Design the rim of a 65 mm robot wheel. Datum: the wheel's middle plane, outward positive.

- Drive: a 12 mm hexagon from −3.5 to +2.5 mm, with an M4 thread in its end. The M4 x 8 screw has a head 8 mm across and 3.1 high, and needs 5 mm of thread.
- Tyre: two rubber beads, 47.3 mm in bore and 3.2 wide, with outer faces at ±10.8 mm. They must sit tight enough to pass the torque. Outside them the tyre leaves room up to 52.2 mm across.
- A foam ring, 49 mm in bore and 15 wide, lies between the beads.
- The tyre has to go on by hand, without cutting its beads.
- Load: 8.3 N on the wheel, 0.304 N m at stall.
- Nothing beyond ±14 mm.
- 4,000 a year, in a bright colour.

Spokes, a hexagon socket and two bead grooves in one piece, 4,000 times a year, point to injection moulding. ABS is tough and takes lacquer. Two mould halves form hub, spokes and bore with 1° of draft, or 0.5° in the hub's two hexagon recesses, and two slides form the grooves.

The grooves are 48.8 mm across and 2.6 wide, so each bead is stretched by 1.5 mm and squeezed by 0.6. Flanges of 52 mm have rounded edges, and the inner ribs have ramps, so the beads slide on.

The socket is 12.2 mm across flats at its floor. A 2.5 mm web behind it leaves the screw 5.5 mm of thread, and its head sits in a recess.

Ten spokes, 1.8 mm thick at the parting and at least 5.5 deep, join the hub to the barrel. At stall each carries 1.4 N at the barrel over 13.4 mm, about 7 MPa at its root. The sprue enters at the hub's centre, where drilling the 4.5 mm screw hole removes it.

The model, in build123d:

```python
"""Rim."""

import math
from build123d import *

LEAD_IN = 0.3
M4_CLEAR = 4.5
TYRE_W = 26
TRACK = 181
COUPLING_X = 73
COUPLING_L = 20
HEX_AF = 12
FLANGE_D, FLANGE_R, RIM_BORE, RIM_MOUTH, RIM_STEP = 52, 1, 45, 48, 0.6  # the flange's round edge leads the beads on
FLANGE_T, SEAT_D, SEAT_R, BEAD_W = 2.2, 48.8, 0.5, 2.6
RIB_D, RIB_W, RIB_RAMP = 50.8, 0.7, 1.7  # the leading bead rides up the far rib's ramp into its groove
RIM_DRAFT, RIM_PARTING, RIM_FILLET, RIM_LEDGE = 1, 2, 1, 0.3
HUB_D, HUB_FROM, HUB_TO, HUB_WEB, HEX_PLAY = 17, -3, 9, 2.5, 0.2
SPOKES, SPOKE_T, SPOKE_FOOT, SPOKE_KNEE, SPOKE_TIP = 10, 1.8, 7.5, (17, 11), 11.5
HUB_FLOOR = COUPLING_X + COUPLING_L - TRACK / 2


def lean(length, angle):
    return length * math.tan(math.radians(angle))


def rim_outside(side):
    """Half of the barrel's outside, from the middle to one flange: bed, ramp, bead rib, bead seat, flange."""
    seat, rib, flange, edge = SEAT_D / 2, RIB_D / 2, FLANGE_D / 2, TYRE_W / 2
    bead = edge - FLANGE_T - BEAD_W
    points = [(seat, bead - RIB_W - RIB_RAMP), (rib, bead - RIB_W), (rib, bead - lean(rib - seat, RIM_DRAFT)), (seat, bead),
              (seat, edge - FLANGE_T), (flange, edge - FLANGE_T + lean(flange - seat, RIM_DRAFT)), (flange, edge)]
    return [(r, side * z) for r, z in points]


def rim_inside(side):
    """The barrel's inside, from one face to the parting: a stepped mouth, a bevel and the drafted bore."""
    mouth, step = RIM_MOUTH / 2, TYRE_W / 2 - RIM_STEP
    throat = step - RIM_STEP
    bore = RIM_BORE / 2 + lean(throat - side * RIM_PARTING, RIM_DRAFT)
    return [(mouth + RIM_STEP, side * TYRE_W / 2), (mouth, side * step), (bore + RIM_STEP, side * step), (bore, side * throat)]


hub, web_top = HUB_D / 2, HUB_FLOOR + HUB_WEB
root, tip = hub - 1, RIM_BORE / 2 + 1
with BuildPart() as rim:
    with BuildSketch(Plane.XZ):  # the dished web
        with BuildLine():
            Polyline((root, SPOKE_FOOT), (root, RIM_PARTING), (tip, RIM_PARTING), (tip, SPOKE_TIP))
            ThreePointArc((tip, SPOKE_TIP), SPOKE_KNEE, (root, SPOKE_FOOT))
        make_face()
    revolve(axis=Axis.Z)
    with BuildSketch(Plane.XY.offset(RIM_PARTING)) as windows:  # they leave the spokes
        Circle(RIM_BORE / 2 - RIM_LEDGE)
        Circle(hub + RIM_LEDGE, mode=Mode.SUBTRACT)
        with PolarLocations(0, SPOKES):
            Rectangle(FLANGE_D, SPOKE_T, align=(Align.MIN, Align.CENTER), mode=Mode.SUBTRACT)
        fillet(windows.vertices(), RIM_FILLET)
    extrude(amount=TYRE_W / 2, taper=-RIM_DRAFT, mode=Mode.SUBTRACT)
    with BuildSketch(Plane.XZ) as section:
        Polygon(*rim_outside(-1)[::-1], *rim_outside(1), *rim_inside(1), (RIM_BORE / 2, RIM_PARTING), *rim_inside(-1)[::-1], align=None)
        for r, z, radius in ((FLANGE_D / 2, TYRE_W / 2, FLANGE_R), (SEAT_D / 2, TYRE_W / 2 - FLANGE_T, SEAT_R)):
            fillet([section.vertices().sort_by_distance((r, side * z, 0))[0] for side in (-1, 1)], radius)
        Polygon((M4_CLEAR / 2, HUB_FROM), (hub - lean(RIM_PARTING - HUB_FROM, RIM_DRAFT), HUB_FROM), (hub, RIM_PARTING),
                (hub - lean(HUB_TO - RIM_PARTING, RIM_DRAFT), HUB_TO), (M4_CLEAR / 2, HUB_TO), align=None)
    revolve(axis=Axis.Z)
    for floor, mouth in ((HUB_FLOOR, HUB_FROM), (web_top, HUB_TO)):  # the drive socket, and the recess for the screw
        throat = mouth + math.copysign(LEAD_IN, floor - mouth)
        across = (HEX_AF + HEX_PLAY) / 2 + lean(abs(throat - floor), RIM_DRAFT / 2)
        for height, half in ((floor, (HEX_AF + HEX_PLAY) / 2), (throat, across), (mouth, across + LEAD_IN)):
            with BuildSketch(Plane.XY.offset(height)):
                RegularPolygon(half, 6, major_radius=False)
        loft(ruled=True, mode=Mode.SUBTRACT)

result = rim.part
```
